- Connects a damper's piston rod to the fork of a prosthetic knee.
- Datum: centre of the eye's pin.
- Fork: slot 10.2 mm wide; its floor lies 8.5 mm in front of the centre.
- Pin: 8 mm, in a pressed bush 10 mm outside and 10 mm long.
- Rod: 10 mm, end face 10 mm below the centre, with a 0.5 mm chamfer and an M6 thread 12 mm deep.
- The damper's wiper comes up to 10.9 mm below the centre at full bend, so nothing wider than the rod may reach below the end face.
- Push 5.7 kN and pull 4.5 kN at most; the direction changes at every step.
- Damp air. 5,000 a year.

The pull decides the material. It all passes through the M6 stud, whose relief behind the thread is 4.6 mm: 4,520 N / 16.6 mm² = 272 MPa. A soft stainless steel would yield, so I use 420 bar that is bought quenched and tempered, good for about 500 MPa. It machines as it comes and needs no hardening afterwards.

The shape is a 16 mm ball on a 9.6 mm neck, turned in one go with the stud. The ball clears the fork's floor by 0.5 mm as the eye swings. Its cheeks are milled to 10 mm, which leaves 0.1 mm on each side in the slot, and the eye is reamed to 10 mm for the bush. About 49 mm² of metal remains beside the hole, at 93 MPa under the pull.

The push bypasses the stud: the neck's shoulder sits on the rod's end face at about 165 MPa.

Fatigue decides the relief's corners and the tightening. If the stud sits slack, the full pull swings it by 136 MPa either side of its mean, and sharp corners in the relief would raise that about threefold, to some 400 MPa, where this steel endures about 300 MPa. So both inner corners have a 0.5 mm radius, which brings the rise down to about twofold, some 270 MPa. The upper radius spreads to 5.6 mm at the shoulder, so I ask the rod's designer to countersink the thread's mouth to 6 mm; otherwise the shoulder would not seat.

The radii alone leave too little in hand, so the eye is also tightened on the rod to 6 N m. That clamps the shoulder with about 6 kN, more than the pull, so the stud feels only a small part of each change. Tightening puts 361 MPa in the relief, about 460 MPa with the twist, still below 500 MPa. With the push on top, the rod's end face carries up to 11.7 kN, about 335 MPa, which its C45 steel bears.

The model, in FreeCAD:

```python
"""Rod eye."""

import FreeCAD as App
import Part
from FreeCAD import Vector

RELIEF = 2
EYE_RELIEF = 4.6
EYE_RELIEF_R = 0.5  # sharp corners would crack under the changing load
EYE_W = 10
EYE_R = 8
EYE_NECK = 10
EYE_PIN = 8
BUSH_WALL = 1
ROD_D = 10
EYE_STUD = 6  # tightened to 6 N m
EYE_STUD_L = 10


def half_section(*corners):
    """Half the section of a round piece about z, from corners (diameter, height) or (diameter, height, chamfer)."""
    points, outline = [Vector(c[0] / 2, 0, c[1]) for c in corners], []
    for k, (corner, point) in enumerate(zip(corners, points)):
        neighbours = (points[k - 1], points[(k + 1) % len(points)])
        outline += [point + (n - point).normalize() * corner[2] for n in neighbours] if len(corner) > 2 else [point]
    return Part.Face(Part.makePolygon(outline + outline[:1]))


def rod_eye_blank():
    root, end = EYE_RELIEF, -EYE_NECK - EYE_STUD_L
    section = half_section((0, end), (EYE_STUD, end, 0.7), (EYE_STUD, -EYE_NECK - RELIEF), (root, -EYE_NECK - RELIEF), (root, -EYE_NECK), (ROD_D - 0.4, -EYE_NECK), (ROD_D - 0.4, 0), (0, 0))
    shank = section.revolve(Vector(0, 0, 0), Vector(0, 0, 1), 360)
    blank = Part.makeSphere(EYE_R).fuse(shank).removeSplitter()
    ends = [Vector(root / 2, 0, z) for z in (-EYE_NECK, -EYE_NECK - RELIEF)]
    corners = [
        e for e in blank.Edges
        if len(e.Vertexes) == 1 and any(e.Vertexes[0].Point.distanceToPoint(p) < 1e-4 for p in ends)
    ]
    return blank.makeFillet(EYE_RELIEF_R, corners)


eye = rod_eye_blank()
eye = eye.common(Part.makeBox(4 * EYE_R, EYE_W, 8 * EYE_R, Vector(-2 * EYE_R, -EYE_W / 2, -4 * EYE_R)))
eye = eye.cut(Part.makeCylinder(EYE_PIN / 2 + BUSH_WALL, 2 * EYE_W, Vector(0, -EYE_W, 0), Vector(0, 1, 0)))

result = eye.removeSplitter()
Part.show(result)
```
